Needed: 80,000 feet a year for a steel storage rack that stands on finished floors and garage concrete.

- Datum: the floor is z = 0; y = 0 is where the foot begins, and the rail's end points toward -y.
- The rail is a 40 mm square tube with 2 mm corners and walls, about 40.2 when coated, its axis at z = 32. It runs 45 mm into the foot along its axis. Its end is cut at 24° from the vertical, longer at the bottom.
- A shelf ends 1 mm outside y = 0, so nothing may project that way.
- Each foot carries 0.91 kN when the rack is full.
- It must not mark the floor, must stay on when the rack is lifted, and goes on by hand without tools.
- It may reach 75 mm from y = 0.

The foot has to grip the tube and spare the floor, so I mould it in one piece from hard EPDM rubber, 90 Shore A. The socket is 39.2 square, 0.8 under the bare tube, and stretches on; its mouth opens to 41.2 to start the tube.

The socket's blind end follows the 24° cut, and the nose outside leans the same way, leaving about 2.6 mm of rubber between. The side walls are near 4 mm. Under the tube there would be 12 mm of solid rubber, so six pockets, 8 deep, core the sole from below and even out the walls. They stay inside the tube's side walls and end, which stand on solid rubber.

The sole is 51 x 60.5, about 2,100 mm² without the pockets, so the average pressure is 0.43 MPa. Injection moulding suits the number: the mould parts at the sole, a slide forms the socket, and the outside has 1° of draft.

The model, in CadQuery:

```python
"""Foot cap."""

import cadquery as cq

TUBE = 40
TUBE_R = 2  # stock tube has round corners, and rounder ones with a thicker wall
BASE_Z = 32  # floor to the axis of the rail
CAP_W, CAP_H, CAP_FOOT_L, CAP_R, NOSE_LEAN = 48, 56, 59, 3, 24
SOLE_H, SOLE_RIM = 7, 1.5
DRAFT = 1  # the mould wants draft
SOCKET_W, SOCKET_L = TUBE - 0.8, 45  # grips the 40 tube
MOUTH_W, LEAD_IN, LEAD_ANGLE = TUBE + 1.2, 5, 15
POCKET_W, POCKET_L, POCKET_H, POCKET_R, RIB_T = 15, 11, 8, 2, 5
POCKETS_Y = 27  # from the mouth: the tube's side walls and its end stand on solid rubber


def slope(y, z):
    """A block in front of a plane through y, z that leans as the nose of the foot cap does."""
    return (
        cq.Workplane("XZ", origin=(0, y, z))
        .transformed(rotate=(-NOSE_LEAN, 0, 0))
        .rect(4 * CAP_FOOT_L, 4 * CAP_FOOT_L)
        .extrude(2 * CAP_FOOT_L)
    )


def rounded(width, height, radius):
    """A rectangle with round corners."""
    return cq.Sketch().rect(width, height).vertices().fillet(radius)


MOUTH = cq.Workplane("XZ", origin=(0, 0, BASE_Z))


def cap_body():
    """The outside of the foot cap: its mouth at y = 0, its nose toward -y."""
    upper = (
        cq.Workplane("XY", origin=(0, -CAP_FOOT_L, 0))
        .rect(CAP_W, 2 * CAP_FOOT_L)
        .extrude(CAP_H, taper=DRAFT)
        .cut(slope(-CAP_FOOT_L, SOLE_H))
        .edges("not <Z")
        .fillet(CAP_R)
        .cut(cq.Workplane("XY").box(4 * CAP_W, 4 * CAP_FOOT_L, SOLE_H, centered=(True, True, False)))
    )
    sole_l = CAP_FOOT_L + SOLE_RIM
    sole = (
        cq.Workplane("XY", origin=(0, -sole_l / 2, 0))
        .placeSketch(rounded(CAP_W + 2 * SOLE_RIM, sole_l, CAP_R))
        .extrude(SOLE_H, taper=DRAFT)
    )
    return upper.union(sole)


def cap_socket():
    """The socket stretches over the tube, whose mitred end stops behind the nose."""
    socket = MOUTH.placeSketch(rounded(SOCKET_W, SOCKET_W, TUBE_R)).extrude(CAP_FOOT_L, combine=False)
    lead_in = MOUTH.placeSketch(rounded(MOUTH_W, MOUTH_W, TUBE_R)).extrude(
        LEAD_IN, combine=False, taper=LEAD_ANGLE
    )
    return socket.union(lead_in).cut(slope(-SOCKET_L, BASE_Z))


def cap_pockets():
    """The sole is cored from below, between ribs."""
    pocket = (
        cq.Workplane("XY")
        .placeSketch(rounded(POCKET_W, POCKET_L, POCKET_R))
        .extrude(POCKET_H, taper=DRAFT)
        .val()
    )
    return (
        cq.Workplane("XY", origin=(0, -POCKETS_Y, 0))
        .rarray(POCKET_W + RIB_T, POCKET_L + RIB_T, 2, 3)
        .eachpoint(lambda loc: pocket.moved(loc))
    )


result = cap_body().cut(cap_socket()).cut(cap_pockets())
```
